- Upright outer wall round a robot's rear end; part of a welded, white-painted cover.
- Datum: floor point midway between the drive wheels; x to the rear, y to the robot's right, z up.
- Outline, set by the plate welded on top (underside at z = 229.5): x = 372.5, y = ±272.5, corners R140.
- Side covers end at x = 126.7. Bumper top at z = 57. Chassis rail 3.5 mm inside the outline.
- Lights: 30 mm high at z = 129, in both corners, from y = ±110 to 83° round the corner.
- Sensors: 32 x 14 mm at x = 190, z = 77, both sides.
- Switch panel, right: 96 x 44 mm at x = 192, z = 201.
- Rubber hatch, left: 80 x 74 mm, R5, at x = 180, z = 179.
- Load: knocks and hands. The cover is lifted off for service.
- 300 a year.

At 300 a year a sheet wall beats a moulded one, since every opening can be cut flat by laser before rolling. I use DC01, which rolls, welds and paints well. At 1.5 mm it leaves 2 mm of air to the chassis rail, so the welded cover's errors don't make it rub.

One strip wraps the whole end. It is rolled to R140 at both corners and starts at x = 127.3, which leaves a 0.6 mm seam to the side covers. It runs from z = 58, 1 mm over the bumper, to 229.5 under the top plate.

The light openings are the longest, but 56 mm of wall remains below them and 85 mm above, so the corners keep their shape. All cut edges are brushed to a 0.3 mm break, because hands lift the cover there. Only the top edge stays square for its weld. The powder coat follows once the cover is welded.

The part in build123d (millimetres):

```python
"""Rear skirt."""

from math import cos, degrees, radians, sin
from build123d import *

def polar(r, angle, about=(0, 0)):
    return about[0] + r * cos(radians(angle)), about[1] + r * sin(radians(angle))


SHEET_BREAK = 0.3
BODY_L, BODY_W, BODY_R = 745, 545, 140
SKIRT_Z = 58
LEDGE_Z = 231
SKIN = 1.5
SEAM_X, SEAM_GAP = 127, 0.6
PORT_AIR = 3
CORNER = (BODY_L / 2 - BODY_R, BODY_W / 2 - BODY_R)
LIGHT_Z, LIGHT_H, LIGHT_ANGLE, LIGHT_Y = 129, 30, 7, 110
RANGER_X, RANGER_Z, RANGER_W, RANGER_H = 190, 77, 32, 14
PANEL_X = 192
PANEL_Z = 201
PANEL_W = 96
PANEL_H = 44
CAMERA_Z, CAMERA_W, CAMERA_H = 180, 90, 26
CHARGER_Z, CHARGER_W, CHARGER_H = 101, 100, 40
HATCH_X, HATCH_Z, HATCH_W, HATCH_H = -180, 179, 80, 74  # on the left side; this x alone counts toward the robot's front


def outline(*corners):
    """A flat shape through corners (x, y) or (x, y, radius)."""
    if sum(a[0] * b[1] - a[1] * b[0] for a, b in zip(corners, corners[1:] + corners[:1])) < 0:
        corners = corners[::-1]
    with BuildSketch() as shape:
        Polygon(*[c[:2] for c in corners], align=None)
        for x, y, r in (c for c in corners if len(c) == 3):
            fillet(shape.vertices().sort_by_distance((x, y, 0))[0], r)
    return shape.sketch


def body_plan(inset):
    with BuildSketch() as plan:
        RectangleRounded(BODY_L - 2 * inset, BODY_W - 2 * inset, BODY_R - inset)
    return plan.sketch


def ahead_of(x, outer, inner=None):
    """What lies between two plans, from x on toward +x."""
    with BuildSketch() as band:
        add(outer)
        if inner:
            add(inner, mode=Mode.SUBTRACT)
        with Locations((x, 0)):
            Rectangle(BODY_L, 2 * BODY_W, align=(Align.MIN, Align.CENTER), mode=Mode.INTERSECT)
    return band.sketch


def light_sector(more):
    """The rear right corner as far as its light reaches, and more at each end."""
    a = 90 - LIGHT_ANGLE + degrees(more / BODY_R)
    return outline(CORNER, (CORNER[0], LIGHT_Y - more), (BODY_L, LIGHT_Y - more), (BODY_L, BODY_W), polar(2 * BODY_R, a, CORNER))


COVER_X = SEAM_X + SEAM_GAP / 2


def skirt(front):
    with BuildPart() as part:
        extrude(Plane.XY.offset(SKIRT_Z) * ahead_of(COVER_X, body_plan(0), body_plan(SKIN)), LEDGE_Z - SKIN - SKIRT_Z)
        for turn in (0, 180):
            extrude(Pos(0, 0, LIGHT_Z) * Rot(turn, 0, 0) * light_sector(0), LIGHT_H / 2, both=True, mode=Mode.SUBTRACT)
        with Locations((RANGER_X, 0, RANGER_Z)):
            Box(RANGER_W, 2 * BODY_W, RANGER_H, mode=Mode.SUBTRACT)
        with Locations((PANEL_X, BODY_W / 2, PANEL_Z)):
            Box(PANEL_W, 10, PANEL_H, mode=Mode.SUBTRACT)
        if front:
            for z, w, h in ((CAMERA_Z, CAMERA_W, CAMERA_H), (CHARGER_Z, CHARGER_W, CHARGER_H)):
                with Locations((BODY_L / 2, 0, z)):
                    Box(10, w + 2 * PORT_AIR, h + 2 * PORT_AIR, mode=Mode.SUBTRACT)
        else:
            with BuildSketch(Plane.XZ.offset(BODY_W / 2)):
                with Locations((-HATCH_X, HATCH_Z)):
                    RectangleRounded(HATCH_W, HATCH_H, 5)
            extrude(amount=-SKIN, mode=Mode.SUBTRACT)
    return part.part


blank = skirt(False)
t = SKIN
weld_z = LEDGE_Z - SKIN

with BuildPart() as part:
    add(blank)
    normals = {}
    for face in part.faces():
        for edge in face.edges():
            normals.setdefault(edge, []).append(face.normal_at(edge @ 0.5))
    square = [edge for edge, ways in normals.items() if abs(ways[0].dot(ways[-1])) < 0.5 and edge.length > 1.1 * t]
    chamfer([edge for edge in square if weld_z is None or abs(edge.center().Z - weld_z) > 0.01], SHEET_BREAK)

result = part.part
```
